The left inner wall of a clean-air work space, with a hollow pillar behind it that hides a sash's counterweight.

Datum: x = 0 at the work-space face, x outward; y = 0 at the cabinet's front; z = 0 on its floor.

- Outer wall at x = 78.8; filter seat's front face at y = 382; top cover at z = 788.8.
- Ceiling underside at z = 528.8. Above it, behind y = 382, is the fan's space, which must be shut off from the pillar.
- Sash guide: fills x 0 to 37, y 10 to 27, z 6 to 718.8; M3 screws along x at y = 18.5, z = 60, 367 and 680.
- Pulley axle: M5 bolt at y = 41, z = 753.8, carrying 33 N.
- Sash switch: M3 at y = 36 and 52, z = 507.8.
- Two brackets for a 40 mm pipe centred at x = 28, y = 63.5.
- Alcohol, ultraviolet.
- 1,000 a year.

One sheet should form both the smooth wall and the recess for the guide, so that no joint faces the work space there. I use 1.2 mm DC01 steel, laser cut, bent, spot welded and powder coated.

At the front the sheet steps outward by 37 mm and forward by 17 mm, which takes the guide flush with the wall. The step ends with the guide at z = 718.8; above it the flat sheet goes on to the top cover and carries the axle's bolt through a 6 mm hole.

Flanges of 20 mm turn outward at the foot and the rear, for welds to floor and filter seat, out of the user's sight. Over the upper 282 mm the rear flange widens to 78.8 mm and meets the outer wall, which shuts the pillar off from the fan. The outer wall has a top flange of its own, 20 mm wide, just under the cover. A straight edge low enough to clear it would end 2.4 mm below the cover and leave a slot 59 mm wide. So the widened part runs up to the cover, and only its outer corner is notched, 19.8 mm wide and 2.4 mm deep. Silicone must fill the gap of about 1 mm that is left round the outer wall's flange before the cover goes on.

M3 clinch nuts hold the guide and the switch, as 1.2 mm is too thin for threads.

The model, in FreeCAD:

```python
"""Left liner. Outward is -x here; y and z run as in the brief."""

import FreeCAD as App
import Part
from FreeCAD import Vector

HEIGHT = 810
FOOT_H = 20
PILLAR, APRON = 80, 40
CHAMBER_H = 490
T = 1.21  # 18 gauge sheet, bent at a radius of one thickness
BEND = 2 * T
LAP = 20
FLOOR_Z = FOOT_H + T
WORK_Z = FOOT_H + APRON
CEILING_Z = WORK_Z + CHAMBER_H
SEAT_Y = 382
REBATE_Y = 27
GUIDE_W = 17
GUIDE_D = 37
GUIDE_UP = 6
GUIDE_TOP = 740
PANE_Y = REBATE_Y - GUIDE_W / 2
ROPE_R = 22.5
PULLEY_Z = 775
PULLEY_Y = PANE_Y + ROPE_R
SENSOR_Y = 44
SENSOR_Z = 520
SENSOR_HOLES = [(-8, 9), (8, 9)]
GUIDE_HOLES = (60, 367, 680)  # heights of the guide's screws above the floor
SHANK = {"Clinch nut M3": 4.2}

front = REBATE_Y + BEND
top = HEIGHT - FLOOR_Z


def bent_sheet(corners, length):
    """Extrude a section along z, from its square corners (x, y, radius)."""
    points = [Vector(x, y, 0) for x, y, radius in corners]
    edges = []
    last = None
    for i, (x, y, radius) in enumerate(corners):
        corner = points[i]
        back = (points[i - 1] - corner).normalize()
        ahead = (points[(i + 1) % len(points)] - corner).normalize()
        start = corner + back * radius
        end = corner + ahead * radius
        if last is None:
            first = start
        else:
            edges.append(Part.makeLine(last, start))
        if radius:
            inward = back + ahead
            middle = corner + inward * (radius * (1 - 0.5**0.5))
            edges.append(Part.Arc(start, middle, end).toShape())
        last = end
    edges.append(Part.makeLine(last, first))
    return Part.Face(Part.Wire(edges)).extrude(Vector(0, 0, length))


# Wall with its rear flange
wall = bent_sheet(
    [
        (-LAP, SEAT_Y, 0),
        (0, SEAT_Y, BEND),
        (0, front, 0),
        (-T, front, 0),
        (-T, SEAT_Y - T, T),
        (-LAP, SEAT_Y - T, 0),
    ],
    top - BEND,
).translated(Vector(0, 0, BEND))

# Bottom flange
foot = bent_sheet(
    [
        (0, LAP, 0),
        (0, 0, BEND),
        (-LAP, 0, 0),
        (-LAP, T, 0),
        (-T, T, T),
        (-T, LAP, 0),
    ],
    SEAT_Y - BEND - front,
)
foot = foot.rotated(Vector(0, 0, 0), Vector(1, 0, 0), 90)
foot = foot.translated(Vector(0, SEAT_Y - BEND, 0))

# takes the sash guide
rebate = bent_sheet(
    [
        (0, front + LAP, 0),
        (0, REBATE_Y, BEND),
        (-GUIDE_D, REBATE_Y, T),
        (-GUIDE_D, REBATE_Y - GUIDE_W, 0),
        (-GUIDE_D - T, REBATE_Y - GUIDE_W, 0),
        (-GUIDE_D - T, REBATE_Y + T, BEND),
        (-T, REBATE_Y + T, T),
        (-T, front + LAP, 0),
    ],
    GUIDE_TOP - FLOOR_Z - GUIDE_UP,
).translated(Vector(0, 0, GUIDE_UP))

# shuts the hollow wall off from the fan
shutter_h = HEIGHT - CEILING_Z + LAP + BEND
shutter = Part.makeBox(
    PILLAR - T - LAP, T, shutter_h, Vector(T - PILLAR, SEAT_Y - T, top - shutter_h)
)

# Clears the outer wall's top flange, LAP wide, by 1 mm at its edge
notch = Part.makeBox(LAP + 1, T, BEND, Vector(-PILLAR, SEAT_Y - T, top - BEND))

# Holes for the pulley's axle, the guide's screws and the sensor's screws
axle_hole = Part.makeCylinder(
    6 / 2, GUIDE_D + BEND, Vector(0, PULLEY_Y, PULLEY_Z - FLOOR_Z), Vector(-1, 0, 0)
)
nut_spots = [(PANE_Y, z) for z in GUIDE_HOLES]
nut_spots += [(SENSOR_Y + y, SENSOR_Z - FLOOR_Z + z) for y, z in SENSOR_HOLES]
nut_holes = [
    Part.makeCylinder(
        SHANK["Clinch nut M3"] / 2, GUIDE_D + BEND, Vector(0, y, z), Vector(-1, 0, 0)
    )
    for y, z in nut_spots
]

result = wall.multiFuse([foot, rebate, shutter])
result = result.cut([notch, axle_hole] + nut_holes).removeSplitter()
Part.show(result)
```
